Design the back of a small talking robot's upper body, which holds its speaker and gives access to charging and stopping. Positions in mm: z from the table, x and y from the neck axis, back +y.

- Front shell: joins at y 0 with a tongue 2 long and 1.1 thick, 1.3 below the outer surface.
- Belly seam: z 65, 85 half wide, 71.5 deep.
- Six 2.5 × 16 screws, driven from behind, clamp it to a frame face at y −12: (±76, 80), (±73.5, 112), (±56, 161.5) in x, z.
- Neck opening 77 diameter at z 181; arm bearings 16 diameter at x ±76.6, z 148, rising 22° outward.
- Speaker: 36 diameter, z 144, front at y 51, on a foam gasket pressed to 1; screws at x ±23, y 48.
- USB-C at z 72.3; plug bodies reach 12.35 × 6.5. Its cover's strap has a round 3.6 anchor 17 higher.
- Stop button: 7 diameter, x 18, z 74.8; arm screwed 18 higher, at y 65.7.
- Gripped when 1.6 kg is lifted; 20,000 yearly.

The six clamping screws come from this side, so the shell carries their wells: 8.2 mm tubes that run forward to the frame, with a 1.6 mm floor under each screw head. Ribs tie them to the wall, and the front of the robot stays free of screw holes.

ABS, injection moulded and drawn straight back, suits a shell with this many bosses. The wall is 2.4 mm, and a rebate along the parting takes the front shell's tongue.

The USB opening is 13.2 × 7.4 mm, which leaves just over 0.4 mm around the largest plug. The button's hole opens into a dish, so a fingertip reaches a cap that stays below the surface and isn't pressed by a passing hand. A round wall, 36 mm outside, seats the speaker behind five slots 1.8 mm high, and two bosses clamp it there.

CAD program (CadQuery, mm):

```python
"""Rear body shell."""

import math
import cadquery as cq

DRAFT = 0.6  # ribs, bosses and bores
SKIN_DRAFT = 1.5  # shells, at their parting
WALL = 2.4
LIP, SEAM = 2.0, 0.3  # height of the tongue between two shells; width of the belly seam
LARGE, SMALL = 2.5, 2.0  # thread-forming screws
BODY_ROWS = [(27, 7, 7, 6, 2.3), (27.7, 19, 21.5, 17, 2.45), (29.2, 31, 37.5, 28, 2.65), (32, 43, 52, 37.5, 2.85), (37.2, 56, 64, 47.5, 2.9),
             (45, 68.5, 72.5, 58, 2.9), (54, 78, 77, 66, 2.7), (65, 85, 79.5, 71.5, 2.45), (82, 87.5, 81.5, 73.5, 2.4),
             (100, 87, 80.5, 73.5, 2.4), (116, 85.2, 78.8, 72, 2.4), (132, 81.9, 75.8, 69.4, 2.35), (148, 76.6, 71, 65.2, 2.3),
             (161, 70, 65.2, 60.5, 2.2), (171, 61.8, 58.5, 55.3, 2.1), (178, 52.5, 51, 49.3, 2.05), (182, 43.5, 43.2, 42.7, 2), (184, 33, 33, 33, 2)]
BELLY_SEAM_Z, NECK_OPENING = 65, 77
NECK_RIM_Z, NECK_BEVEL = 181.3, 25  # the opening's edge is bevelled under the chin
CHASSIS_Y = -12
SHELL_SCREWS = [(side * x, z) for side in (-1, 1) for x, z in ((76, 80), (73.5, 112), (56, 161.5))]
PORT_Z = 72.3
PORT_W = 13.2
PORT_H = 7.4
PORT_CORNER = 0.8
TETHER = 17
TETHER_D = 3.6
BUTTON_X = 18
BUTTON_Z = 74.8
BUTTON_D = 7
BUTTON_ARM = 18
BUTTON_Y = 64.5
BUTTON_CAP = 7  # ends 0.5 and more under the skin, in a dish for the fingertip
SHOULDER_X, SHOULDER_Z, SHOULDER_RISE = 76.6, 148, 22
BUSH_D = 16
NECK_Z = 166.5
SPEAKER_Z, SPEAKER_D, SPEAKER_Y, SPEAKER_SCREW, SPEAKER_FRAME = 144, 36, 52, 23, 4  # on the back, where its weight steadies the robot
GRILLE, GRILLE_SLOT, GRILLE_PITCH = (25, 29, 30, 29, 25), 1.8, 4
Y = cq.Vector(0, 1, 0)
SIDES = (1, -1)  # the robot's left, its right


def tan(angle):
    return math.tan(math.radians(angle))


def polar(radius, angle):
    return radius * math.cos(math.radians(angle)), radius * math.sin(math.radians(angle))


def rod(at, d, length, draft=0.0):
    """A round post or bore toward the back, d across where it starts, that widens by its draft."""
    if draft:
        solid = cq.Solid.makeCone(d / 2, d / 2 + length * tan(draft), length, cq.Vector(*at), Y)
    else:
        solid = cq.Solid.makeCylinder(d / 2, length, cq.Vector(*at), Y)
    return cq.Workplane(obj=solid)


def boss(tip, length, screw):
    """A screw boss from its tip toward its root, cored as deep as its pin can be."""
    pilot = rod(tip, 0.8 * screw + 0.05, min(length, 7 * screw), -DRAFT)
    return rod(tip, 2.2 * screw, length, DRAFT).cut(pilot)


def arch(z, half, rise, fullness, foot, draft):
    """Half an oval from (half, foot) over (0, rise) to (-half, foot), whose sides lean in by the draft, closed along its foot."""
    high, lean = rise - foot, tan(draft)
    points = []
    for k in range(13):
        c, s = polar(1, 15 * k)
        r = (abs(c) ** fullness + abs(s) ** fullness) ** (-1 / fullness)
        points.append(((half - lean * high * r * s) * r * c, foot + high * r * s))
    step = high * math.pi / 12
    return (
        cq.Workplane("XY", origin=(0, 0, z))
        .spline(points, tangents=[(-lean * step, step), (-lean * step, -step)], parameters=list(range(13)), scale=False)
        .close()
        .val()
    )


def inset(rows, wall):
    """Rows (station, three sizes, ...) moved inward, square to the skin."""
    moved = []
    for k, row in enumerate(rows):
        before, after = rows[max(k - 1, 0)], rows[min(k + 1, len(rows) - 1)]
        slopes = [math.atan2(after[i] - before[i], after[0] - before[0]) for i in (1, 2, 3)]
        moved.append((row[0] + wall * sum(map(math.sin, slopes)) / 3, *(row[i + 1] - wall * math.cos(a) for i, a in enumerate(slopes)), *row[4:]))
    return moved


def body_skin(wall=0.0):
    """The back of the body, less a wall, reaching a little past the parting."""
    foot = -(LIP + 0.5 + wall / 4)
    return cq.Solid.makeLoft([arch(z, wide, back, fullness, foot, SKIN_DRAFT) for z, wide, front, back, fullness in inset(BODY_ROWS, wall)])


def outside(wall):
    """The room behind the parting and outside a skin, where bosses and ribs must end."""
    return cq.Workplane("XY", origin=(0, 0.1, 100)).box(400, 199.9, 600, centered=(True, False, True)).cut(body_skin(wall))


# The room of the shell; its lower edge rises by the draft
low = BELLY_SEAM_Z + SEAM / 2
above_belly = (
    cq.Workplane("YZ")
    .polyline([(0, low), (100, low + 100 * tan(DRAFT)), (100, 200), (0, 200)])
    .close()
    .extrude(100, both=True)
)
shell = cq.Workplane(obj=body_skin()).cut(body_skin(WALL)).intersect(above_belly)

# rebate for the tongue
parting = cq.Face.makePlane(600, 600, cq.Vector(0, -0.2, 0), cq.Vector(0, -1, 0))
rim = max(body_skin(WALL - 1.25).intersect(parting).Faces(), key=lambda face: face.Area())
shell = shell.cut(cq.Solid.extrudeLinear(rim, Y * (LIP + 0.5)))

# Screw wells, speaker ring and bosses, ended inside the wall
speaker_at = (0, SPEAKER_Y, SPEAKER_Z)
speaker_ring = rod(speaker_at, SPEAKER_D, 25, DRAFT).cut(rod(speaker_at, SPEAKER_D - 3, 25, -DRAFT))
features = [
    *(rod((x, CHASSIS_Y, z), 2 * LARGE + 3.2, 80, DRAFT) for x, z in SHELL_SCREWS),
    speaker_ring,
    *(boss((side * SPEAKER_SCREW, SPEAKER_Y - SPEAKER_FRAME, SPEAKER_Z), 25, SMALL) for side in SIDES),
    boss((BUTTON_X, BUTTON_Y + 1.2, BUTTON_Z + BUTTON_ARM), 12, SMALL),
]
beyond = outside(WALL / 2)
for feature in features:
    shell = shell.union(feature.cut(beyond))

# Ribs that tie the screw bosses to the wall
beyond = outside(WALL / 3)
grow = 45 * tan(DRAFT)
for x, z in SHELL_SCREWS:
    out = cq.Vector(x, 0, max(z - 110, 0)).normalized()
    tie = (
        cq.Workplane(cq.Plane(origin=(x, LIP + 2, z), xDir=out, normal=out.cross(Y)))
        .center(2, 0)
        .wedge(14, 45, 1, -grow, -grow, 14 + grow, 1 + grow, centered=(False, False, True))
    )
    shell = shell.union(tie.cut(beyond))

# The openings for neck and shoulders, half in each shell
r = NECK_OPENING / 2
neck = (
    cq.Workplane("XZ")
    .polyline([(0, NECK_Z), (r, NECK_Z), (r, NECK_RIM_Z), (r + 10, NECK_RIM_Z + 10 * tan(NECK_BEVEL)), (0, NECK_RIM_Z + 10)])
    .close()
    .revolve(360, (0, 0, 0), (0, 1, 0))
    .rotate((0, 0, 0), (0, 0, 1), 45)
)
shell = shell.cut(neck)
c, s = polar(1, SHOULDER_RISE)
for side in SIDES:
    shoulder = cq.Plane(origin=(side * SHOULDER_X, 0, SHOULDER_Z), xDir=(-side * s, 0, c), normal=(side * c, 0, s))
    shell = shell.cut(cq.Workplane(shoulder).workplane(offset=-8).circle((BUSH_D + 1) / 2).extrude(12))

# Screw bores
for x, z in SHELL_SCREWS:
    shell = shell.cut(rod((x, CHASSIS_Y + 1.6, z), 2 * LARGE + 0.3, 80, DRAFT))
    shell = shell.cut(rod((x, CHASSIS_Y - 1, z), LARGE + 0.3, 3.6))

# Speaker grille
for k, wide in enumerate(GRILLE):
    slot = cq.Workplane("XZ", origin=(0, SPEAKER_Y + 30, SPEAKER_Z + (k - 2) * GRILLE_PITCH)).slot2D(wide, GRILLE_SLOT).extrude(28)
    shell = shell.cut(slot)

# USB port, tether and button
port = cq.Workplane("XZ", origin=(0, 80, PORT_Z)).rect(PORT_W, PORT_H).extrude(12).edges("|Y").fillet(PORT_CORNER)
button = rod((BUTTON_X, 66, BUTTON_Z), BUTTON_D + 0.6, 12).union(
    rod((BUTTON_X, BUTTON_Y + BUTTON_CAP - 0.4, BUTTON_Z), BUTTON_D + 0.2, 2, 50)
)
shell = shell.cut(port).cut(rod((0, 68, PORT_Z + TETHER), TETHER_D + 0.1, 12)).cut(button)

result = shell
```
